- Job: joins the back of a wall-hung plastic box to a timber wedge beside it.
- Datum: a 2.8 mm pilot hole in the box's flat back, for a 3.5 mm tapping screw; x points outward.
- A 4 mm peg on the box stands 1.5 mm high at x = 10.
- The box's back ends at about x = 14.
- The wedge is 27 mm wide, centred on x = 28. It is held there by a 4.2 mm screw or an M4 bolt.
- Elsewhere a 0.6 mm steel band runs between box and wedge, so they must stay at least 3 mm apart.
- Worst load: the box is pulled off the wedge with 106 N at this foot. Along the post it carries 28 N.
- Damp barn air with ammonia, -10 to 35 °C.
- Quantity: 4,000 a year.

The pull acts 28 mm outside the box's screw, so this is a short cantilever. I mould it in glass-filled nylon, which is stiff and cheap at 4,000 a year.

The plan is a slot shape, 48 x 20 mm. It is 6.5 mm thick, so the band has ample room. A solid block would sink and warp, so it is cored from the wedge's side to a 2.5 mm floor and 2.5 mm walls.

The moment at the screw is 106 × 28 = 2,970 N mm. With a second moment of area near 200 mm⁴ and 4 mm to the walls' edge, that gives about 60 MPa, against roughly 100 MPa for damp material.

The heel reaches 10 mm behind the screw, which therefore sees 106 × 38 / 10 = 400 N. A boss stands round each screw hole; the outer one is full height and bears on the wedge. A 4.2 mm hole takes the peg, which stops the foot from turning.

CAD program (OpenSCAD, mm):

```openscad
// Foot. Z = 0 lies on the case, with the case's screw at the origin; cored from the wedge's side.

$fn = 96;

DRAFT = 1;
ROOT_R = 0.7;
FOOT_W = 20;
FOOT_T = 6.5;
FOOT_WALL = 2.5;
FOOT_SEAT = 4.5;
FOOT_IN = 68;
FOOT_PEG = 78;
FOOT_OUT = 96;
PEG_D = 4;
TAPPING_CLEAR = 4;
M4_CLEAR = 4.5;

reach = FOOT_OUT - FOOT_IN;
peg = FOOT_PEG - FOOT_IN;
slope = tan(DRAFT);
eps = 0.01;

// Hull of the same shape at both screws
module slot() {
    hull()
        for (x = [0, reach])
            translate([x, 0, 0]) children();
}

module body() {
    slot() cylinder(h = FOOT_T, r1 = FOOT_W / 2, r2 = FOOT_W / 2 - FOOT_T * slope);
}

// Drafted pocket, narrowest at its floor, with a rounded root
module core() {
    rim_r = FOOT_W / 2 - FOOT_WALL;
    floor_r = rim_r - (FOOT_T - FOOT_WALL) * slope;
    root_x = floor_r + ROOT_R * slope - ROOT_R / cos(DRAFT);
    steps = 16;
    slot() rotate_extrude() polygon(concat(
        [[0, FOOT_WALL]],
        [for (i = [0 : steps])
            let (a = -90 + i * (90 - DRAFT) / steps)
            [root_x + ROOT_R * cos(a), FOOT_WALL + ROOT_R + ROOT_R * sin(a)]],
        [[rim_r + eps * slope, FOOT_T + eps], [0, FOOT_T + eps]]
    ));
}

module boss(top, hole) {
    r = hole / 2 + FOOT_WALL;
    translate([0, 0, FOOT_WALL - eps])
        cylinder(h = top - FOOT_WALL + eps, r1 = r + eps * slope, r2 = r - (top - FOOT_WALL) * slope);
}

module screw_hole(top, hole) {
    translate([0, 0, -eps])
        cylinder(h = top + 2 * eps, r1 = hole / 2 - eps * slope, r2 = hole / 2 + (top + eps) * slope);
}

screws = [[0, FOOT_SEAT, TAPPING_CLEAR], [reach, FOOT_T, M4_CLEAR]];

difference() {
    union() {
        difference() {
            body();
            core();
        }
        for (s = screws)
            translate([s[0], 0, 0]) boss(s[1], s[2]);
    }
    for (s = screws)
        translate([s[0], 0, 0]) screw_hole(s[1], s[2]);
    translate([peg, 0, -eps])
        cylinder(h = FOOT_T + 2 * eps, r = PEG_D / 2 + 0.1);
}
```
